We need the wing of a hand-launched indoor airplane of 24 g, without a tailplane; 50,000 a year. It should cruise below 6 m/s and survive crashes. Span may be 300 mm, and the rear edge may lie at y 275.

Datum: x from the centre line, y aft of the nose, z above the spine's axis; mm. The wing's top lies at z −2.
- Pod: 18 wide, ends at y 58.
- Two clamps squeeze a 4 thick wing. Their posts pass through it, 8.8 wide overall, from y 87.7 to 96.4 and from y 169.1 to 177.8. Foam must remain between them to be gripped.
- A keel 0.9 thick passes down at y 194.5 to 199.5.
- Propellers: 35 in diameter at x ±19, z 2.5, from y 213.9 aft.
- Two upright fins, 4 thick, stand at x ±66 on tabs from y 188 to 225.
- The airplane balances near y 106.

At 0.235 N and a lift coefficient of 0.44, 6 m/s needs 0.025 m². This near-round outline gives 0.035 m² in a span of 262 mm, so cruise falls to about 5 m/s. Its long chord also carries the fins.

Expanded polypropylene springs back after a crash. I cut it from flat 4 mm sheet on a steel-rule die, which needs no large mould, and set the creases hot over a form. At 20 g/l the wing weighs about 2.8 g. Heavy sheet would move the balance aft, so the density is part of the order.

The outer panels rise 9° from the fins outward, which steadies the roll. Behind y 222 the flaps turn up 8° and trim the wing in place of a tailplane.

A notch takes the pod, and two 9 mm wide windows take the clamps' posts. The middle ends at y 211, about 3 mm ahead of the propellers. The fin slots are 3.8 mm wide, so they grip the 4 mm tabs.

The model, in CadQuery:

```python
"""Wing."""

from math import radians
import cadquery as cq

CARRIER_Y = 194
FOAM_T = 4
CREASE_R = 4
WING_EDGE = [(11, 53.5, 0), (45, 63.5, 155), (99, 110.5, 185), (130, 170, 140), (133.5, 244.5, 42)]  # x, station, radius
NOSE_NOTCH_Y, PROP_NOTCH_X, PROP_NOTCH_Y, CENTRE_REAR, WING_REAR = 59, 41.5, 211, 220, 246.5
FIN_X, DIHEDRAL = 66, 9
FLAP_Y, FLAP_ANGLE = 222, 8  # the flaps set the trim; their free outer corners can be bent by hand
TAB_FRONT, TAB_REAR, FIN_GRIP = 188, 225, 0.2  # the fin's tab and its tight slot
WINDOW_W, WINDOW_FRONT, WINDOW_REAR = 9, 78.5, 183.5
KEEL_HOLE_W, KEEL_HOLE_L = 4, 6  # takes the carrier's keel
MOUNT_STATIONS = (94.5, 171)
PLATE_BOSS_D = 3.8


def rounded_outline(corners):
    """A flat outline through corners (x, y) or (x, y, radius)."""
    points = [c[:2] for c in corners]
    outline = cq.Sketch().polygon(points + points[:1])
    for x, y, radius in (c for c in corners if len(c) > 2 and c[2]):
        outline = outline.vertices(cq.selectors.NearestToPointSelector((x, y, 0))).fillet(radius).reset()
    return outline


SLOT_IN, SLOT_OUT = FIN_X - (FOAM_T - FIN_GRIP) / 2, FIN_X + (FOAM_T - FIN_GRIP) / 2
WINDOWS = [(WINDOW_FRONT, MOUNT_STATIONS[0] + PLATE_BOSS_D / 2), (MOUNT_STATIONS[1] - PLATE_BOSS_D / 2, WINDOW_REAR)]
WING_HOLES = [(WINDOW_W, *window) for window in WINDOWS] + [(KEEL_HOLE_W, CARRIER_Y, CARRIER_Y + KEEL_HOLE_L)]  # width, from, to
WING_HALF = [(WING_EDGE[0][0], NOSE_NOTCH_Y), *WING_EDGE, (SLOT_IN, WING_REAR), (SLOT_IN, TAB_REAR), (SLOT_OUT, TAB_REAR), (SLOT_OUT, TAB_FRONT), (SLOT_IN, TAB_FRONT),
             (SLOT_IN, CENTRE_REAR), (PROP_NOTCH_X, CENTRE_REAR), (PROP_NOTCH_X, PROP_NOTCH_Y)]
WING_OUTLINE = WING_HALF + [(-x, *rest) for x, *rest in reversed(WING_HALF)]
DIHEDRAL_BAND, FLAP_BAND = (radians(angle) * (CREASE_R + FOAM_T / 2) for angle in (DIHEDRAL, FLAP_ANGLE))


def creased(start, along, angle, band):
    """Moves what lies beyond a crease from the flat into its place. The crease's band begins at start; it is on the left of along."""
    along = cq.Vector(*along)
    centre = cq.Vector(*start) + cq.Vector(0, 0, FOAM_T + CREASE_R)
    turn = cq.Location(cq.Vector(0, 0, 0), along, angle)
    return cq.Location(centre) * turn * cq.Location(centre * -1) * cq.Location(along.cross(cq.Vector(0, 0, 1)) * band)


def make_wing():
    """Cut flat, underside at z = 0; the outer panels and their rear flaps are creased upward."""
    inner, outer = FIN_X - DIHEDRAL_BAND / 2, FIN_X + DIHEDRAL_BAND / 2
    ahead, behind = FLAP_Y - FLAP_BAND / 2, FLAP_Y + FLAP_BAND / 2
    panel = creased((inner, 0, 0), (0, -1, 0), DIHEDRAL, DIHEDRAL_BAND)
    flap = panel * creased((0, ahead, 0), (1, 0, 0), FLAP_ANGLE, FLAP_BAND)
    zones = [((0, 0), (inner, ahead), cq.Location()), ((outer, 0), (2 * WING_REAR, ahead), panel), ((0, behind), (2 * WING_REAR, 2 * WING_REAR), flap)]
    flat, parts = cq.Workplane("XY").placeSketch(rounded_outline(WING_OUTLINE)).extrude(FOAM_T), []
    for (x0, y0), (x1, y1), place in zones:
        zone = cq.Workplane("XY", origin=(x0, y0, 0)).box(x1 - x0, y1 - y0, FOAM_T, centered=False)
        parts.append((flat.intersect(zone), place))

    def rim(zone, side):
        part, place = parts[zone]
        return part.faces(side).val().outerWire().moved(place)

    wing = cq.Workplane("XY")
    for part, place in parts:
        wing = wing.add(part.val().moved(place)) if not wing.objects else wing.union(cq.Workplane(obj=part.val().moved(place)))
    wing = wing.union(cq.Workplane(obj=cq.Solid.makeLoft([rim(0, ">X"), rim(1, "<X")])))
    wing = wing.union(cq.Workplane(obj=cq.Solid.makeLoft([rim(1, ">Y"), rim(2, "<Y")])))
    wing = wing.mirror("YZ", union=True)
    for width, front, rear in WING_HOLES:
        hole = cq.Workplane("XY", origin=(0, (front + rear) / 2, 0)).box(width, rear - front, FOAM_T, centered=(True, True, False))
        wing = wing.cut(hole)
    return wing


result = make_wing()
```
